Job: end stop and plug holder for a battery drawer that slides home inside a patrol robot. 40 a year.

Zero is on the shelf, in the drawer's middle line, 5 mm ahead of the closed drawer's front lip. The shelf has M4 nuts 20 further ahead, at 48 and 72 to each side. Two rubber buffers, 20 across and 5 thick, meet the lip 70 to each side and 30 up.

The plug floats in its own flange. Its nose, 44 x 20, points at the drawer, centred 76 up, with M4 threads 34 to each side. Its flange, 80 x 24, and its body, which stays within 38 of the middle and is 22 deep, sit on the side away from the drawer.

Braking presses the drawer on with 165 N at the buffers. Allow 100 N more for mating the plug. Everything is screwed from above or from the drawer's side.

An angle of 3 mm 5052, laser-cut with one fold, gives a foot for the shelf and a wall for buffers and plug. It is 170 wide, so that the buffers at ±70 lie fully on it, and 100 high, to reach round the plug.

At the fold, 165 x 30 + 100 x 76 makes 12.6 N m. The section is 170 x 3² / 6 = 255 mm³, so 49 MPa against a yield of 193.

The 34 mm foot runs ahead, away from the drawer, under the plug's body. Its four screws stand outside that body, so a driver reaches them from above with the plug in place.

The window for the nose is 46 x 22, 1 mm larger all round, because the plug has to float to find its socket. It is held through two 4.5 holes. The bracket fits the tumbler, which rounds its cut edges.

CAD program (build123d, mm):

```python
"""Dock bracket. Stops the drawer on two buffers, and holds the plug that the pack runs onto."""

import math
from build123d import *

def grid(xs, ys):
    return [(x, y) for y in ys for x in xs]


def pair(half, middle=0):
    return middle - half, middle + half


PLATE = 3
CLEAR = {2.5: 2.9, 3: 3.4, 4: 4.5, 5: 5.5, 6: 6.6, 10: 11}
DOCK_Z = 76
DOCK_BRACKET = (170, 34, 100)
DOCK_FEET = grid((-72, -48, 48, 72), [-20])
DOCK_NOSE = (44, 20)
DOCK_SCREWS = grid(pair(34), [0])
Z = Vector(0, 0, 1)
CUT = Mode.SUBTRACT


def boss(d, start, end, spots=((0, 0),), plane=Plane.XY, mode=Mode.ADD):
    with BuildSketch(plane.offset(start)) as rounds:
        with Locations(*spots):
            Circle(d / 2)
    extrude(rounds.sketch, end - start, mode=mode)


def holes(d, start, end, spots=((0, 0),), plane=Plane.XY):
    boss(d, start, end, spots, plane, CUT)


def pad(size, corner, start, end, spots=((0, 0),), plane=Plane.XY, mode=Mode.ADD):
    """Rounded rectangles; a corner of half the shorter side gives a slot."""
    with BuildSketch(plane.offset(start)) as pads:
        with Locations(*spots):
            if corner >= min(size) / 2:
                SlotOverall(max(size), min(size), rotation=90 * (size[1] > size[0]))
            elif corner:
                RectangleRounded(*size, corner)
            else:
                Rectangle(*size)
    extrude(pads.sketch, end - start, mode=mode)


def window(size, corner, start, end, spots=((0, 0),), plane=Plane.XY):
    pad(size, corner, start, end, spots, plane, CUT)


def shifted(spots, *middles):
    return [(x + dx, y + dy) for dx, dy in middles for x, y in spots]


def grown(size, by):
    return tuple(length + by for length in size[:2])


def rims(corners):
    """Each edge of a flat panel: its start, direction and length, and the way from it into the panel."""
    points = [Vector(corner) for corner in corners]
    edges = list(zip(points, points[1:] + points[:1]))
    normal = sum((a.cross(b) for a, b in edges), Vector()).normalized()
    return [(a, (b - a).normalized(), (b - a).length, normal.cross(b - a).normalized()) for a, b in edges]


def meeting(panel, other):
    """The edge of a panel that another one meets: a plane with x along it and y into the panel, the edge's length,
    the stretch that they share, and the way into the other panel."""
    for start, along, length, into in rims(panel):
        for first, way, reach, onward in rims(other):
            if along.cross(way).length < 1e-6 and along.cross(first - start).length < 1e-4:
                low, high = sorted((first + way * s - start).dot(along) for s in (0, reach))
                if min(high, length) - max(low, 0) > 1:
                    return Plane(start, along, along.cross(into)), length, (max(low, 0), min(high, length)), onward
    return None


def strip(edge, low, high, depth):
    return Face(Wire.make_polygon([edge.from_local_coords(p) for p in ((low, -1), (high, -1), (high, depth), (low, depth))]))


def fold(t, inward, panels, welded_to=()):
    """Sheet of thickness t, which lies inward of the first panel. Each further panel is bent, at an inside radius
    of t, off the first earlier one that it meets. Other edges that meet are cut back to open corner seams."""
    faces = [Face(Wire.make_polygon(panel)) for panel in panels]
    normal = faces[0].normal_at()
    metal, bends = [normal * math.copysign(1, normal.dot(inward))], {}
    for child in range(1, len(panels)):
        parent = next(k for k in range(child) if meeting(panels[k], panels[child]))
        edge, _, _, onward = meeting(panels[parent], panels[child])
        turn = math.copysign(1, onward.dot(metal[parent]))
        metal.append((edge.y_dir - onward * edge.y_dir.dot(onward)).normalized() * turn)
        radius, angle = 2 * t if turn > 0 else -t, 180 - edge.y_dir.get_angle(onward)
        bends[parent, child] = radius, angle, abs(radius) * math.tan(math.radians(angle / 2))
    for k, panel in enumerate(panels):
        whole = faces[k]
        for j, other in enumerate([*panels, *(p for p in welded_to if p not in panels)]):
            if j == k or not (met := meeting(panel, other)):
                continue
            edge, length, (low, high), onward = met
            if bend := bends.get((min(j, k), max(j, k))):
                setback, relief = bend[2], max(t, 1.2 * bend[2])
                faces[k] -= strip(edge, low - relief, high + relief, setback)
                for end, way in ((low, -1), (high, 1)):
                    if whole.is_inside(edge.from_local_coords((end + way * (relief + 1), setback / 2))):
                        faces[k] -= strip(edge, end, end + way * relief, setback + t)
            elif onward.dot(metal[k]) > 0:
                setback = t / math.tan(math.radians(edge.y_dir.get_angle(onward) / 2)) + (0.2 if j < len(panels) else 0)
                faces[k] -= strip(edge, -t, length + t, setback)
    for face, way in zip(faces, metal):
        extrude(face, t, dir=way)
    for (parent, child), (radius, angle, setback) in bends.items():
        edge, _, _, onward = meeting(panels[parent], panels[child])
        spans = []
        for face, into in ((faces[parent], edge.y_dir), (faces[child], onward)):
            offsets = [Vector(v) - edge.origin for v in face.vertices()]
            spans.append([p.dot(edge.x_dir) for p in offsets if abs(p.dot(into) - setback) < 1e-4])
        a, b = (edge.from_local_coords((s, setback)) for s in (max(map(min, spans)), min(map(max, spans))))
        root = Face(Wire.make_polygon([a, b, b + metal[parent] * t, a + metal[parent] * t]))
        revolve(root, Axis(a + metal[parent] * radius, onward.cross(edge.y_dir)), angle)


def channel(t, inward, line, start, end, plane=Plane.XZ):
    """A strip with parallel bends: a line of corners on the plane, from start to end across it."""
    fold(t, inward, [[plane.from_local_coords((*p, s)) for p, s in ((a, start), (b, start), (b, end), (a, end))]
                     for a, b in zip(line, line[1:])])


width, foot, height = DOCK_BRACKET
with BuildPart() as bracket:
    channel(PLATE, Z, [(-foot, 0), (0, 0), (0, height)], *pair(width / 2), Plane.YZ)
    holes(CLEAR[4], 0, PLATE, DOCK_FEET)
    window(grown(DOCK_NOSE, 2), 3, 0, PLATE, [(0, DOCK_Z)], Plane.XZ)
    holes(CLEAR[4], 0, PLATE, shifted(DOCK_SCREWS, (0, DOCK_Z)), Plane.XZ)

result = bracket.part
```
